- The bottom plate of a lift-out tray. It seats 80 round-ended glass tubes, 16 × 100 or 15 × 85 mm, under a row of eight needles.
- Datum: the tray's centre. Tubes stand 25.4 mm apart in x (eight) and 20 in y (ten).
- It lies on a deck that is flat up to y 93 and slopes down beyond. A travelling head passes 105 mm above the deck.
- Two deck pins at (±110, 78) are 8 mm across for 5 mm, then taper to 3 at a height of 11. The tray must fit either way round.
- Side guides stand 238 mm apart; a rear stop is at y -104.
- Four posts at (±108, ±94) carry an upper plate. They are 9.5 mm across, with 5.9 mm spigots.
- Full tubes weigh 20 N in all.
- Wetted by dilute acids and buffers. One per tray, 200 trays a year.

A 100 mm tube has only 5 mm to spare under the head, so it must sit almost on the deck. Each seat is a 10 mm hole with a 90° cone opening to 18 mm. A 16 mm tube rests on the cone with its bottom 0.3 mm above the deck. The cone centres both tube sizes and guides them in, and 2 mm of plate stay between cones.

I use clear acrylic, 6 mm thick, which stands the media. All but its front 10 mm lies flat on the deck, and lifted by its posts it carries only 20 N, so its strength hardly matters. The 236 × 207 mm outline is laser cut, and the seats are drilled and sunk on the mill.

For the pins there is a round hole of 8.3 mm on one side and an open slot of that width on the other, so the pins' spacing needn't be exact. The pair is repeated at half a turn, which lets the tray go in either way. Four 6 mm holes take the posts' spigots for cementing.

CAD program (FreeCAD, mm):

```python
"""Tray base. Cones lead the tubes to their seats. It fits the pins either way round."""

import FreeCAD as App
import Part
from FreeCAD import Vector

tray_pins = [(-110, 322), (110, 322)]
pin_d = 8
pin_play = 0.3
channels, rows = 8, 10
needle_pitch, row_pitch, first_row = 25.4, 20, 154
tray_y = first_row + (rows - 1) * row_pitch / 2
tray_size = (236, 207)  # the locators guide its sides and stop its rear edge
tray_base_t = 6
tray_spigot = 6
tube_seat = 10
tube_cone = 18
tray_posts = [(x, y) for y in (-94, 94) for x in (-108, 108)]
tubes = [
    ((i - (channels - 1) / 2) * needle_pitch, (j - (rows - 1) / 2) * row_pitch)
    for i in range(channels)
    for j in range(rows)
]


def about(centre, offsets):
    return [(centre[0] + x, centre[1] + y) for x, y in offsets]


def tray_plate(hole, thickness):
    width, depth = tray_size
    plate = Part.makeBox(width, depth, thickness, Vector(-width / 2, -depth / 2, 0))
    plate = plate.makeFillet(6, [e for e in plate.Edges if e.BoundBox.ZLength > thickness / 2])
    holes = [Part.makeCylinder(hole / 2, thickness, Vector(x, y, 0)) for x, y in tubes]
    holes += [Part.makeCylinder(tray_spigot / 2, thickness, Vector(x, y, 0)) for x, y in tray_posts]
    return plate.cut(holes)


plate = tray_plate(tube_seat, tray_base_t)

# 90 degree countersinks: as deep as their radius
sink = tube_cone / 2
plate = plate.cut([Part.makeCone(0, sink, sink, Vector(x, y, tray_base_t - sink)) for x, y in tubes])

# one pin in a hole, the other in an open slot
left, right = about((0, -tray_y), tray_pins)
pin_r = (pin_d + pin_play) / 2
pin_hole = Part.makeCylinder(pin_r, tray_base_t, Vector(left[0], left[1], 0))

x0 = right[0] - 1
x1 = right[0] + 2 * pin_d + 1  # beyond the side of the plate
y = right[1]
sides = Part.makePolygon([
    Vector(x0, y - pin_r, 0),
    Vector(x1, y - pin_r, 0),
    Vector(x1, y + pin_r, 0),
    Vector(x0, y + pin_r, 0),
])
end = Part.Arc(Vector(x0, y + pin_r, 0), Vector(x0 - pin_r, y, 0), Vector(x0, y - pin_r, 0))
pin_slot = Part.Face(Part.Wire(sides.Edges + [end.toShape()])).extrude(Vector(0, 0, tray_base_t))

pins = [pin_hole, pin_slot]
pins += [p.rotated(Vector(0, 0, 0), Vector(0, 0, 1), 180) for p in pins]
plate = plate.cut(pins)

result = plate
Part.show(result)
```
